Where a robot's cables and hoses leave its sealed base, an upright pipe must house the rubber plug that seals round each of them. Heights count from the upper face of the steel foot that the pipe stands on.

- Foot: flat, with a 57 mm bore on the pipe's axis.
- Plug: made for a 57 mm bore, 20 mm long, flush with the pipe's upper end. It grips by expanding.
- A fixed tube with a 55 mm head reaches up to 7 mm inside the pipe, which turns round it.
- Between that head and the plug, the lines need at least 70 mm to fan out.
- Air inside at about 10 mbar.
- A sideways tug of 300 N at the top.
- 300 pieces each year.

Everything asked for is a plain round pipe, so it is sawn from drawn steel tube and welded to its foot. The bore needs no machining, because the expanding plug makes up for the tube's tolerance.

The stock is 60 mm outside with a 1.5 mm wall, which gives the plug its 57 mm bore and leaves 1 mm a side round the fixed head.

The length adds up from below: 7 mm for the head, 70 mm for the lines and 20 mm for the plug make 97 mm. I cut it at 106 mm, so the lines get 79 mm.

The thin wall is strong enough. A tug of 300 N at the top is 32 N m at the foot, and the section's 3,900 mm³ turns that into 8 MPa.

CAD program (FreeCAD, mm):

```python
"""Stack tube. The upper face of its foot, from which the brief counts heights, lies at z = 294."""

import FreeCAD as App
import Part
from FreeCAD import Vector

SWIVEL_TOP = 290
STACK_D = 60
STACK_BORE = 57
STACK_TOP = 400
STACK_FOOT_T = 4


def band(bore, d, z0, z1):
    outer = Part.makeCylinder(d / 2, z1 - z0, Vector(0, 0, z0))
    inner = Part.makeCylinder(bore / 2, z1 - z0, Vector(0, 0, z0))
    return outer.cut(inner)


tube = band(STACK_BORE, STACK_D, SWIVEL_TOP + STACK_FOOT_T, STACK_TOP)

result = tube
Part.show(result)
```
